The left headlamp of a toy car needs a clear window over a 3 mm white LED. The window fills a pocket in the front fender, 1.1 mm deep under the fender's curved surface, 20.7 mm long and 11.7 mm wide overall. Measured from the car's middle and the cross pivot line, the LED's light comes up a 3.6 mm tube at 19.6 mm to the left and 57.4 ahead.

The pocket has a 1.9 mm hole at 22 to the left and 50 ahead, which ends on a flat boss 13.4 mm above the pivot line, reachable from inside the shell. The lens meets knocks and fingernails, and must not come loose as a small part. Quantity: 100,000 a year.

Polycarbonate is clear and tough enough for knocks at the car's front corner, and it can be injection-moulded to the fender's curve.

The lens is about 1.4 mm thick. It fills the pocket's 1.1 mm and stands 0.3 mm proud, so the headlamp reads as a separate piece. Its edge keeps only about 0.2 to 0.4 mm from the pocket's wall, which leaves little for a fingernail.

One 1.7 mm peg passes through the hole and is melted over to a head 3.2 mm across and 0.8 thick. The head overlaps the hole by 0.65 mm all round, and needs no glue that could cloud the window. The pocket's long outline stops the lens from turning, so a single peg is enough. It stands 7.8 mm from the LED's axis, clear of the light tube.

The model, in CadQuery:

```python
"""Left lens, with its peg already melted over to a head.

For the mould, take lens_blank(1): its peg is straight and reaches 2.8 mm beyond the boss.
x runs to the car's left, y toward its tail and z up, from the car's middle on the pivot line.
"""

import math
import cadquery as cq

DRAFT, FINE_DRAFT = 1.0, 0.6
S = "smooth"  # an outline passes through such a point without a corner
FENDER = {
    9: [(-66.5, 0), (-65.7, 5.0), (-63, 9.3), (-58, 12.6), (-51, 15.2), (-43, 16.5), (-34, 16), (-26, 13), (-20, 0)],
    14: [(-66.6, 0), (-65.8, 5.4), (-63, 10.2), (-58, 13.7), (-51, 16.4), (-43, 17.7), (-34, 17), (-26, 14), (-20, 0)],
    19.5: [(-66.4, 0), (-65.6, 5.8), (-62.8, 11.0), (-57.8, 14.7), (-51, 17.3), (-43, 18.5), (-34, 17.7), (-26, 14.7), (-20, 0)],
    25: [(-64.9, 0), (-64.3, 5.8), (-61.7, 11.0), (-57.1, 14.7), (-51, 17.3), (-43, 18.7), (-34, 17.8), (-26, 15.1), (-20, 0)],
}
LENS = [(12.6, -62.9), (22.2, -61.7), (22.8, -56.5, S), (23.6, -50, S), (24.3, -42.4), (22.9, -42.2), (20.6, -46.6), (20.1, -51.2), (16.4, -58.3), (13.9, -60.1)]
LENS_DEPTH, LENS_PROUD = 1.1, 0.3
LENS_PEG_AT, LENS_PEG, LENS_SEAT, STAKE, STAKE_HEIGHT = (22, -50), 1.7, 13.4, 3.2, 0.8


def lean(height, angle=DRAFT):
    return abs(height) * math.tan(math.radians(angle))


def outline(points, z, grow=0.0):
    """A counter-clockwise plan at the height z, moved outward by grow."""
    flat, spots = [cq.Vector(p[0], p[1], z) for p in points], []
    for a, b, c in zip(flat[-1:] + flat, flat, flat[1:] + flat[:1]):
        m, n = ((q - p).normalized().cross(cq.Vector(0, 0, 1)) for p, q in ((a, b), (b, c)))
        spots.append(b + (m + n) * (grow / max(1 + m.dot(n), 0.4)))
    corners, edges = [k for k, p in enumerate(points) if len(p) == 2], []
    for i, j in zip(corners, corners[1:] + [corners[0] + len(points)]):
        run = [spots[k % len(spots)] for k in range(i, j + 1)]
        edges.append(cq.Edge.makeLine(*run) if len(run) == 2 else cq.Edge.makeSpline(run))
    return cq.Wire.assembleEdges(edges)


def block(points, z0, z1, grow=0.0, draft=DRAFT):
    """A plan drawn from z0 to z1; it narrows toward z1 by the draft."""
    return cq.Solid.makeLoft([outline(points, z0, grow), outline(points, z1, grow - lean(z1 - z0, draft))], True)


def post(at, d, z0, z1):
    """A round boss, d across, from z0 to z1."""
    return cq.Workplane("XY", origin=(at[0], at[1], z0)).circle(d / 2).extrude(z1 - z0)


def side_view(x, points, inset=0.0, like=None):
    """A side view at x, moved inward by inset and closed by a line at z = -2."""
    raw = [cq.Vector(x, y, z or -2) for y, z in points]
    up, down = (cq.Vector(0, lean(1, 2.5), way).normalized() for way in (1, -1))
    ways = [up, *[(b - a).normalized() + (c - b).normalized() for a, b, c in zip(raw, raw[1:], raw[2:])], down]
    spots = [p + way.normalized().cross(cq.Vector(1, 0, 0)) * inset for p, way in zip(raw, ways)]
    spots[0], spots[-1] = (cq.Vector(x, p.y, -2) for p in (spots[0], spots[-1]))
    guide, steps = [cq.Vector(y, z or -2, 0) for y, z in like or points], [0.0]
    for a, b in zip(guide, guide[1:]):
        steps.append(steps[-1] + (b - a).Length)
    return cq.Wire.assembleEdges([
        cq.Edge.makeSpline(spots, tangents=[up, down], parameters=steps, scale=False),
        cq.Edge.makeLine(spots[-1], spots[0]),
    ])


def fender_crown(inset):
    return cq.Solid.makeLoft([side_view(x, row, inset, FENDER[25]) for x, row in FENDER.items()])


def lens_blank(hand, peg_end=LENS_SEAT - STAKE_HEIGHT * (STAKE / LENS_PEG) ** 2):
    """A lens with a straight peg, as moulded if peg_end is left out; hand is 1 for the left one and -1 for the right."""
    lens = (
        cq.Workplane(obj=fender_crown(-LENS_PROUD))
        .intersect(cq.Workplane(obj=block(LENS, 5, 25, -0.12, FINE_DRAFT)))
        .cut(cq.Workplane(obj=fender_crown(LENS_DEPTH - 0.02)))
        .union(post(LENS_PEG_AT, LENS_PEG, peg_end, 17.2))
    )
    return lens.mirror("YZ") if hand < 0 else lens


hand = 1

result = lens_blank(hand, LENS_SEAT - STAKE_HEIGHT / 2).union(
    post((hand * LENS_PEG_AT[0], LENS_PEG_AT[1]), STAKE, LENS_SEAT, LENS_SEAT - STAKE_HEIGHT)
)
```
